Each digit of an air-driven glove can be shut off by a small quarter-turn valve. This is its housing. Datum: centre of the airway, X along the flow, Z toward the handle.

It has to take:
- a 6 x 4 mm polyurethane tube on each end, pushed on over 5.7 mm;
- a rubber liner, 7.6 mm outside and 5.1 mm inside, from Z = -2.6 to 2.6, with two ribs 1.2 mm wide and 8.5 mm across along Y. It must not turn, and needs squeezing by about a fifth;
- an acetal plug with a 5.5 mm spindle and a 7.3 mm collar. Its hub sits at Z = 5.7. Two keys, 2 mm wide and 10.2 mm across, reach down to Z = 3.7. Its 5 mm foot ends in a 6.1 mm snap bead from Z = -6.2 down. Foot and bead are slit 1 mm wide every 90 degrees, and the bead is flat beside each slit, 5.1 mm across the flats, to pass small ribs in the housing.

The plug turns 90 degrees and should click at both ends. Pressure is up to 132 kPa, suction up to 80 kPa. 150,000 a year.

The housing must seal through the liner, stop the plug at a quarter turn and hold it in. Acetal wears faster on the acetal plug than on steel, but a quarter turn rubs only 4 mm at the foot, so daily use does little harm. Injection moulding forms all these details at once.

A 7.4 mm bore, slightly drafted, squeezes the liner's 1.25 mm wall to about 1 mm. Two grooves take the liner's ribs. Below it a 1.5 mm floor ends at Z = -6, with a 5.3 mm hole: the 6.1 mm bead snaps through and catches by 0.4 mm. Two small ribs in that hole drop into the plug's slits at open and at shut, which gives the clicks.

At the top, two notches 2 mm deep, each a quarter circle widened by half a key (1 mm) at both ends, let the keys swing 90 degrees and no further.

The barbs are 6 mm long, of which the band round the barrel leaves 5.7 mm free, with a 4.3 mm shank and a 4.8 mm ridge, so they stretch the tube's 4 mm bore. A 2 mm airway runs through both. The barrel is 10.4 mm across, with an 11 mm band round its lower part.

The part in CadQuery (millimetres):

```python
"""Valve body."""

import math
import cadquery as cq

CORE_DRAFT = 0.6
BARB = (4.3, 4.8, 2)
BARB_L = 6
VALVE_D = 10.4
VALVE_BOTTOM = -6
VALVE_TOP = 5.5
VALVE_EDGE = 0.6
VALVE_BAND = (11, 3.2)
VALVE_BORE, VALVE_FLOOR, FLOOR_HOLE, KEY_W, KEY_H = 7.4, -4.5, 5.3, 2, 2  # seat and stop keys
LINER_L = 5.2
LINER_RIBS = (1.2, 8.5)
DETENT, DETENT_R = 0.2, 0.8  # two ribs in the floor's hole click into the plug's slits at open and shut
PLAY = 0.15


def turned(profile, axis="X"):
    """A solid of revolution from (along, radius) points."""
    flat = profile if axis == "X" else [(r, z) for z, r in profile]
    axis_end = (1, 0, 0) if axis == "X" else (0, 1, 0)
    return cq.Workplane("XZ").polyline(flat).close().revolve(360, (0, 0, 0), axis_end)


def barb(start, sizes, root=0):
    """A hose barb along X from start, sunk by root into what carries it."""
    shank, ridge, _ = (d / 2 for d in sizes)
    end = start + BARB_L
    return turned([(start - root, 0), (start - root, shank), (end - 3, shank), (end - 3, ridge), (end, shank - 0.15), (end, 0)])


def spread(length):
    """What a core pin or rib gains on each side over its length."""
    return abs(length) * math.tan(math.radians(CORE_DRAFT))


def pin(start, end, d):
    """A drafted bore or post along X, d across at its end."""
    return turned([(start, 0), (start, d / 2 + spread(end - start)), (end, d / 2), (end, 0)])


def post(start, end, d):
    """A drafted boss or hole along Z, d across at its end."""
    return turned([(start, 0), (start, d / 2 + spread(end - start)), (end, d / 2), (end, 0)], "Z")


def rib(start, end, length, width):
    """A drafted rib or pocket along Z, length by width at its end."""
    gain = 2 * spread(end - start)
    return (
        cq.Workplane("XY", origin=(0, 0, end))
        .rect(length, width)
        .workplane(offset=start - end)
        .rect(length + gain, width + gain)
        .loft(ruled=True)
    )


def valve_seat():
    """The bore for the liner, with the grooves for its ribs, and the hole in the floor, with its two detent ribs."""
    hole = FLOOR_HOLE / 2
    seat = (
        post(VALVE_TOP, VALVE_FLOOR, VALVE_BORE)
        .union(rib(VALVE_TOP, -LINER_L / 2, *LINER_RIBS))
        .union(turned([(VALVE_FLOOR, 0), (VALVE_FLOOR, hole + 0.5), (VALVE_FLOOR - 0.7, hole), (VALVE_BOTTOM, hole), (VALVE_BOTTOM, 0)], "Z"))
    )
    detent = turned([(VALVE_BOTTOM, 0), (VALVE_BOTTOM, DETENT_R), (VALVE_FLOOR - 0.7, DETENT_R), (VALVE_FLOOR - 0.1, 0.1), (VALVE_FLOOR - 0.1, 0)], "Z")
    offset = hole - PLAY - DETENT + DETENT_R
    for y in (offset, -offset):
        seat = seat.cut(detent.translate((0, y, 0)))
    return seat


body = (
    post(0, VALVE_TOP, VALVE_D)
    .union(post(0, VALVE_BAND[1], VALVE_BAND[0] - 2 * spread(VALVE_BAND[1])))
    .union(post(0, VALVE_BOTTOM, VALVE_BAND[0] - 2 * spread(VALVE_BOTTOM)))
    .faces("<Z")
    .edges()
    .fillet(VALVE_EDGE)
)
hose_barb = barb(VALVE_D / 2, BARB, root=1)
airway = pin(VALVE_D / 2 + BARB_L + 1, 0, BARB[2])
# the plug's keys run a quarter turn in these notches
notch = cq.Workplane("XY").box(VALVE_D, VALVE_D, KEY_H, centered=False).translate((-KEY_W / 2, -KEY_W / 2, VALVE_TOP - KEY_H))

for angle in (0, 180):
    body = body.union(hose_barb.rotate((0, 0, 0), (0, 0, 1), angle))
body = body.cut(valve_seat())
for angle in (0, 180):
    body = body.cut(airway.rotate((0, 0, 0), (0, 0, 1), angle))
    body = body.cut(notch.rotate((0, 0, 0), (0, 0, 1), angle))

result = body
```
